- The terminal where a hirer connects the welding return cable, 200 A.
- It is held by an insulating block, 15 mm thick, bored 29.94 mm. Datum: the block's inner face; distances run outward.
- Two M5 cap screws hold the block to the earthed wall, 26 mm to either side of the terminal's axis. Their heads are earthed too, and end 20 mm from the datum.
- Inside the datum, an earthed wall 12 mm thick leaves a 38 mm hole.
- Between the block and a steel panel, two M10 cable lugs from the brushes, 2 mm thick each, and their nut go on.
- The panel lies from 40 to 42 mm and has a 30 mm hole.
- Outside the panel there must be room for an M10 nut, a washer, the hirer's lug and a second nut.
- The cable is often pulled and its nut often overtightened.
- One per machine, 80 a year.

All connections are M10, so one threaded stem serves them. It ends 70 mm from the datum, 28 mm outside the panel: enough for two nuts, a washer and a lug. In the panel's hole it keeps 10 mm of air all round.

Brass would carry the current without rusting at the contacts. The smallest section is the 7.7 mm relief behind the thread: 200/46.6 = 4.3 A/mm².

But brass is too weak for this use. A nut overtightened to 30 N m pulls on the thread with 30/(0.2 x 0.010) = 15,000 N, which is 15,000/58 = 259 MPa. A 500 N jerk across the stem, 22 mm outside the brushes' nut, bends the thread's 8.16 mm core with 11,000/53.3 = 206 MPa. Brass bar this thick is only sure to about 140 MPa before it yields. So the stud is of 42CrMo4, quenched and tempered (yield 750 MPa, against 465 for both loads together) and zinc-plated against rust. At 200 A that makes some 7 W of heat, which the cables carry off.

The body is 30 mm across and 23 mm long, knurled to bite into the block so that it resists turning. It stands 8 mm proud, so the lugs seat on steel and not on the insulator. At 5 mm the first lug would lie level with the earthed heads of the block's screws, and if it turned over one it would put welding current into the frame; at 8 mm a turned lug clears the heads by 3 mm. The lugs' 11 mm barrels end 36 mm from the datum, 4 mm short of the panel. A head of 34 x 4 mm bears on the block's inner face and takes the pull of the cable. It keeps 2 mm from the earthed wall.

It is turned and threaded from quenched and tempered bar, then parted off, faced at the head and zinc-plated.

The model, in FreeCAD:

```python
"""Return stud, of 42CrMo4, quenched and tempered, zinc-plated. z = 0 is the body's outer end, 23 mm outside the brief's datum, and z runs inward. Thread and knurl are left plain."""

import FreeCAD as App
import Part
from FreeCAD import Vector

LEAD_IN = 0.5  # chamfer on seats, spigots and shaft ends
HOLDER_D, HOLDER_FLANGE = 30, 34


def revolved(points):
    """A half section of (radius, z) points, turned about z."""
    section = Part.makePolygon([Vector(r, 0, z) for r, z in points + points[:1]])
    return Part.Face(section).revolve(Vector(0, 0, 0), Vector(0, 0, 1), 360)


RELIEF_W = 3
STUD_BODY_L = 23  # holds the lugs 3 mm clear of the block's screw heads
STUD_THREAD_L = 47
STUD_END = STUD_BODY_L + 4
RETURN_STUD = [
    (0, -STUD_THREAD_L),
    (10 / 2 - LEAD_IN, -STUD_THREAD_L),
    (10 / 2, -STUD_THREAD_L + LEAD_IN),
    (10 / 2, -RELIEF_W),
    (7.7 / 2, -RELIEF_W),
    (7.7 / 2, 0),
    (HOLDER_D / 2 - LEAD_IN, 0),
    (HOLDER_D / 2, LEAD_IN),
    (HOLDER_D / 2, STUD_BODY_L),
    (HOLDER_FLANGE / 2 - LEAD_IN, STUD_BODY_L),
    (HOLDER_FLANGE / 2, STUD_BODY_L + LEAD_IN),
    (HOLDER_FLANGE / 2, STUD_END - LEAD_IN),
    (HOLDER_FLANGE / 2 - LEAD_IN, STUD_END),
    (0, STUD_END),
]

result = revolved(RETURN_STUD)
Part.show(result)
```
